- Left wall of a small wheeled robot. It joins the cross bars and carries one arm pivot. One a year.
- Datum: rear axle x = 0, floor z = 0, in mm.
- Cross bars, 20 square with an M5 thread in the end, meet the inner face at (222, 80), (128, 80), (-128, 80), (222, 211), (-235.5, 211), (222, 340), (86, 340), (-186, 340).
- A thin cover lies flat on the outer face. Its air slots, 40 x 7, stay open: x 189 at z 78, 91, 104; x -151 at z 98, 111, 124.
- A 210 tyre turns about (0, 105) and comes off sideways.
- Pivot housing at (176, 252): spigot 19.96, four M4 screws on a 32 circle.
- M4 screws also arrive at z 252: x -190, -86, 18, 122 from outside; 139 and 213 from inside.
- The tail panel bends at (-152, 63.5), (-247, 150), (-247, 268), (-198, 335).
- Loads: 360 N up at (222, 340), 260 N down at (86, 340), 200 N at the pivot.

The wall is flat and takes its loads in its own plane, so one laser-cut plate does it. I use 5 mm 6061-T6. It is thick enough to sink M5 heads, whose cones go about 2.9 mm deep, so the cover lies flat. It also gives M4 screws seven turns of thread, so no nuts are needed behind it.

At the front top bar, 360 N bears on the 2 mm of straight hole left under the countersink: 360 / (5 x 2) = 36 MPa.

The wheel arch has a radius of 113 mm, 8 mm clear of the tyre, and is open at the bottom. The rear edge follows the tail panel's bends. Four windows with 10 mm corners take out about 0.33 kg where no bar or screw sits, and the cover's air slots are repeated in the plate.

The laser cuts the outline. Countersinks and threads follow, and the 20 mm pivot hole is reamed, since it sets the arm's position.

CAD program (FreeCAD, mm):

```python
"""Left frame."""

from math import cos, radians, sin

import FreeCAD as App
import Part
from FreeCAD import Vector

LEFT = Vector(0, 1, 0)
SIDES = (1, -1)
CLEAR = {3: 3.4, 4: 4.5, 5: 5.5, 6: 6.6, 8: 8.4}
SINK = {3: 6.72, 4: 8.96, 5: 11.2, 6: 13.44}  # ISO 10642 heads
TYRE_D = 210
AXLE_Z = TYRE_D / 2
SKIN_T = 1.5
SKIRT_Z, WAIST_Z, ROOF_Z = 64, 335, 350
TAIL = [(-152, SKIRT_Z), (-247, 150), (-247, 268), (-198, WAIST_Z)]  # x, z of the rear outline
ARCH_R = 113
VENT_L, VENT_W = 40, 7
VENTS = [(x, z + 13 * k) for x, z in ((189, 78), (-151, 98)) for k in range(3)]
SIDE_BAR_SCREWS = (-190, -86, 18, 122)  # x of the M4 screws from outside
FRAME_T, FRAME_X, BAR = 5, 232, 20
FLOOR_Z, FLOOR_T = 70, 5
SHELF_Z = 221
FRONT_BAR_X, WELL_BAR_X, TAIL_BAR_X = FRAME_X - BAR / 2, 128, TAIL[1][0] + SKIN_T + BAR / 2
FLOOR_BARS = [(x, FLOOR_Z + BAR / 2) for x in (FRONT_BAR_X, WELL_BAR_X, -WELL_BAR_X)]
SHELF_BARS = [(x, SHELF_Z - BAR / 2) for x in (FRONT_BAR_X, TAIL_BAR_X)]
ROOF_BARS = [(x, ROOF_Z - BAR / 2) for x in (FRONT_BAR_X, 86, -186)]
FRAME_WINDOWS = [(-175, -20, 278, 322), (0, 200, 278, 322), (-222, -128, 145, 192), (136, 206, 120, 192)]
PIVOT_X = 176
PIVOT_Z = 252
POT_FEET = 37
BARREL_D = 20
BARREL_SCREWS_PCD = 32


def polar(r, angle, at=(0, 0)):
    return at[0] + r * cos(radians(angle)), at[1] + r * sin(radians(angle))


def ring_of(pcd, count, start, at=(0, 0)):
    return [polar(pcd / 2, start + 360 * k / count, at) for k in range(count)]


BARREL_SCREWS = ring_of(BARREL_SCREWS_PCD, 4, 45)


def holes(points, out, d, depth, sink=0):
    """Holes into a face that looks toward out, countersunk to sink."""
    tools = []
    for p in points:
        top = Vector(*p)
        tools.append(Part.makeCylinder(d / 2, depth, top - out * depth, out))
        if sink:
            h = (sink - d) / 2 + 0.1
            tools.append(Part.makeCone(d / 2 - 0.1, sink / 2, h, top - out * h, out))
    return tools


def across(shape):
    """The edges that run through the thickness of the frame."""
    return [e for e in shape.Edges if e.BoundBox.YLength > FRAME_T / 2]


def outline(sill):
    """The side of the frame with the wheel arch open at the sill."""
    points = [
        (ARCH_R, AXLE_Z), (ARCH_R, sill),
        (FRAME_X, sill), (FRAME_X, ROOF_Z), (TAIL[3][0], ROOF_Z), *TAIL[:0:-1], (TAIL[0][0], sill),
        (-ARCH_R, sill), (-ARCH_R, AXLE_Z),
    ]
    points = [Vector(x, 0, z) for x, z in points]
    arch = Part.Arc(points[-1], Vector(0, 0, AXLE_Z + ARCH_R), points[0]).toShape()
    return Part.Face(Part.Wire(Part.makePolygon(points).Edges + [arch]))


def vent(x, z):
    r = VENT_W / 2
    a = VENT_L / 2 - r
    p1, p2 = Vector(x - a, 0, z - r), Vector(x + a, 0, z - r)
    p3, p4 = Vector(x + a, 0, z + r), Vector(x - a, 0, z + r)
    wire = Part.Wire([
        Part.LineSegment(p1, p2).toShape(),
        Part.Arc(p2, Vector(x + a + r, 0, z), p3).toShape(),
        Part.LineSegment(p3, p4).toShape(),
        Part.Arc(p4, Vector(x - a - r, 0, z), p1).toShape(),
    ])
    return Part.Face(wire).extrude(LEFT * FRAME_T)


def window(x0, x1, z0, z1):
    box = Part.makeBox(x1 - x0, FRAME_T, z1 - z0, Vector(x0, 0, z0))
    return box.makeFillet(10, across(box))


def side_frame(pot_holes):
    """Lies as the left one, its inner face on y = 0."""
    sill = FLOOR_Z - FLOOR_T
    plate = outline(sill).extrude(LEFT * FRAME_T)
    plate = plate.makeFillet(2.5, [e for e in across(plate) if abs(e.CenterOfMass.z - AXLE_Z) > 1])
    tools = [vent(x, z) for x, z in VENTS]
    tools += [window(*w) for w in FRAME_WINDOWS]
    plate = plate.cut(tools)

    tools = holes([(x, FRAME_T, z) for x, z in FLOOR_BARS + SHELF_BARS + ROOF_BARS], LEFT, CLEAR[5], FRAME_T, SINK[5])
    tools += holes([(x, FRAME_T, PIVOT_Z) for x in (*SIDE_BAR_SCREWS, *pot_holes)], LEFT, 4, FRAME_T)
    tools += holes([(PIVOT_X + x, FRAME_T, PIVOT_Z + z) for x, z in BARREL_SCREWS], LEFT, 4, FRAME_T)
    tools += holes([(PIVOT_X, FRAME_T, PIVOT_Z)], LEFT, BARREL_D, FRAME_T)
    return plate.cut(tools).removeSplitter()


def make_left_frame():
    return side_frame([PIVOT_X + s * POT_FEET for s in SIDES])


result = make_left_frame()
Part.show(result)
```
